- Connecting rod of a parallelogram that moves a robot's forearm from a crank.
- Two vertical pivots, 300 apart, must match the upper arm's length.
- Each pivot turns in a ball bearing 10 x 19 x 5. Its underside is level with the rod's underside, 3.5 above crank and forearm. A collar of 12.5 diameter clamps the inner ring from above. Over the collar the pin widens to a head of 16 diameter, which starts 7.5 above the rod's underside.
- The rod's weight has to rest on the bearings.
- Load: 140 N push or pull in normal running, 210 N at most, reversing.
- Beside it runs the upper arm's cover, whose round ends reach 35.5 from the arm's centreline. The rod's own centreline comes as near as 48.8 to that line.
- Sparks and dust fall on it. Quantity: 1,000 a year.

Pivot spacing and bearings decide nearly everything here. The bar is milled from 6061, 25 mm wide with round ends, and both seats are bored in one set-up so that the 300 mm holds.

Width is a balance. Round the 19 mm bearing it leaves 3 mm of wall; toward the cover it leaves 48.8 - 12.5 - 35.5 = 0.8 mm at the closest point. A wider bar would soon touch.

Thickness is 7 mm: a 5 mm seat open below, and a 2 mm lip above. The lip rests on the outer ring and carries the link's weight. Its 15 mm opening clears the 12.5 mm collar. The pin's 16 mm head doesn't fit into that opening and passes 7.5 - 7 = 0.5 mm above the lip, so the bar can't be much thicker.

Strength is no issue. At a bearing, about 50 mm² remain, so 210 N gives 4 MPa. In compression the bar would buckle at π² × 69,000 × 715 / 300² = 5.4 kN. Lightening pockets would save little and cost milling time. Black anodising resists wear and dirt.

The model, in build123d:

```python
"""Link."""

from build123d import *

UPPER_ARM = 300
B6800 = (10, 19, 5)
PRESS = 0.02
LINK_T = 7
LINK_W = 25
UP = (0, 0, 1)
ON = (Align.CENTER, Align.CENTER, Align.MIN)


def facing(origin, way):
    """A place whose z axis points that way."""
    return Location(Plane(origin=origin, z_dir=way))


def hole(points, way, d, depth):
    with Locations(*[facing(p, way) for p in points]):
        Cylinder(d / 2, depth, align=ON, mode=Mode.SUBTRACT)


def seat(points, way, d, depth):
    """A bore with its lead-in."""
    hole(points, way, d, depth)
    with Locations(*[facing(p, way) for p in points]):
        Cone(d / 2 + 0.5, d / 2, 0.5, align=ON, mode=Mode.SUBTRACT)


with BuildPart() as part:
    with BuildSketch():
        with Locations((UPPER_ARM / 2, 0)):
            SlotCenterToCenter(UPPER_ARM, LINK_W)
    extrude(amount=LINK_T)
    hole([(0, 0, 0), (UPPER_ARM, 0, 0)], UP, 15, LINK_T)
    seat([(0, 0, 0), (UPPER_ARM, 0, 0)], UP, B6800[1] - PRESS, B6800[2])

result = part.part
```
